Fixtures on a screwdriving machine are changed by the operator and must return to the same place. This part joins a fixture to the moving slide below.

Datum: the fixture's centre.

- Below are two bars, each 10 mm wide, centred on x = ±65.5 and running from y = -45 to 75. They can be tapped M5.
- A fixed cover lies 2 mm below the bars' top face, between them.
- The fixture has a flat underside, four M5 screws on an 80 mm circle at 0, 90, 180 and 270°, and holes for two 6 mm dowels at x = ±80, y = 0.
- Later fixtures will use M5 screws on a 40 mm grid.
- Fixture and work weigh up to 13 kg, and a hand may add 100 N.
- Yearly need: 600.

The outline is simple, so a laser cuts it from 6 mm 6061 plate. One clamping then drills, reams and taps it, which keeps dowels and screws true to each other.

At 180 x 140 mm it spans both bars and leaves 10 mm outside each dowel's centre. The worst central load is about 230 N over 131 mm. Through the row of three threads, 125 mm of width remains: 230 × 131/4 ÷ 750 = 10 MPa. The plate sags about 0.06 mm, well within the 2 mm gap.

Four countersunk M5 screws hold it to the bars, flush under the fixture. Nine M5 threads on a 40 mm grid serve this fixture and later ones. The dowel holes are reamed to 5.97 mm, so the 6 mm pins press in and stay when the fixture comes off.

The part in CadQuery (millimetres):

```python
"""Table plate."""

import cadquery as cq

DOWEL_GRIP = 0.03  # an m6 pin's hole is reamed so much under size
SADDLE_BAR = (60.5, 70.5)
TABLE, TABLE_SHIFT, TABLE_SCREW_Y, TABLE_GRID, SEAT_DOWEL = (180, 140, 6), 15, 45, 40, 80
CLEARANCE = {3: 3.4, 4: 4.5, 5: 5.5, 6: 6.6}

w, d, t = TABLE
dowel = 6 - DOWEL_GRIP

plate = (
    cq.Workplane("XY")
    .box(w, d, t, centered=(True, True, False))
    .edges("|Z")
    .fillet(5)
    # countersunk clearance holes
    .faces(">Z")
    .workplane(origin=(0, TABLE_SHIFT, 0))
    .rarray(sum(SADDLE_BAR), 2 * TABLE_SCREW_Y, 2, 2)
    .cskHole(CLEARANCE[5], 2.24 * 5, 90)
    # tapped holes
    .faces(">Z")
    .workplane(origin=(0, 0, 0))
    .rarray(TABLE_GRID, TABLE_GRID, 3, 3)
    .hole(5)
    # reamed holes, the mouth chamfered
    .faces(">Z")
    .workplane(origin=(0, 0, 0))
    .pushPoints([(-SEAT_DOWEL, 0), (SEAT_DOWEL, 0)])
    .cskHole(dowel, dowel + 2 * 0.3, 90)
)

result = plate
```
